Three U-shaped heating elements of 0.72 kg each reach into an oven's side duct from a removable cover, which runs at about 180 °C and keeps the nitrogen in. From the cover's centre, long side upright, it closes a flange opening of 41.6 x 281.6 mm on a mica ring 57.4 x 303.4 mm outside and 5 mm wide, which needs about 22 MPa to seal; the flange has M6 threads at x ±32, z ±28, ±84, ±140 and at x 0, z ±155. The elements' M16 necks pass at x 0, z ±22, ±70 and ±114, a probe with an M8 x 1 gland screws in at the centre, two 12 mm posts stand inside at z ±46 and an earth stud outside at one of these places, all under a terminal cover 98 x 348 mm inside; with two banks in each oven, 240 a year.

Mica seals only under high pressure, and that sets the screws and the thickness. Fourteen M6 screws at 5.5 kN give 77 kN on about 3500 mm² of ring, or 22 MPa. They stand close outside the ring, 56 mm apart along the sides.

The plate is 5 mm stainless 304, cut by laser. It has to spread the screws' force along the ring between them, and 5 mm also gives the probe's M8 x 1 thread five turns, so no boss is needed. The posts and the earth stud can be welded straight on.

- **Outline:** 84 x 330 mm with 8 mm corners. It leaves 10 mm from the screws' centres to the edge and fits under the terminal cover.
- **Screw holes:** 6.6 mm.
- **Element holes:** six of 16.5 mm in one line. They clear the M16 necks by 0.25 mm all round, so both legs of a U go in together.

The centre hole is tapped after cutting.

The part in OpenSCAD (millimetres):

```openscad
// Heater plate. It lies flat on its inner face, centred on the origin: the brief's z is y here, and z is the thickness.

$fn = 96;

CLEAR_6 = 6.6;
CLEAR_16 = 16.5;
HEATER_PITCH = 92;
HEATER_LEGS = 44;
LIMIT_THREAD = [8, 1];
HEATER_PLATE = [84, 330];
HEATER_BOLTS = [64, 310];
BANK_PITCH = 56;
BANK_ROWS = 6;
BANK_T = 5;
SIDES = [-1, 1];
CORNER_R = 8;

module bank_holes(hole) {
    for (s = SIDES) {
        for (k = [0 : BANK_ROWS - 1])
            translate([s * HEATER_BOLTS[0] / 2, (k - (BANK_ROWS - 1) / 2) * BANK_PITCH])
                circle(d = hole);
        translate([0, s * HEATER_BOLTS[1] / 2])
            circle(d = hole);
    }
}

module heater_holes(hole) {
    for (k = [-1 : 1], s = SIDES)
        translate([0, k * HEATER_PITCH + s * HEATER_LEGS / 2])
            circle(d = hole);
}

module bank_outline(hole) {
    difference() {
        offset(r = CORNER_R)
            square([HEATER_PLATE[0] - 2 * CORNER_R, HEATER_PLATE[1] - 2 * CORNER_R], center = true);
        bank_holes(hole);
    }
}

module plate() {
    linear_extrude(height = BANK_T)
        difference() {
            bank_outline(CLEAR_6);
            heater_holes(CLEAR_16);
            circle(d = LIMIT_THREAD[0]);  // M8 x 1
        }
}

plate();
```
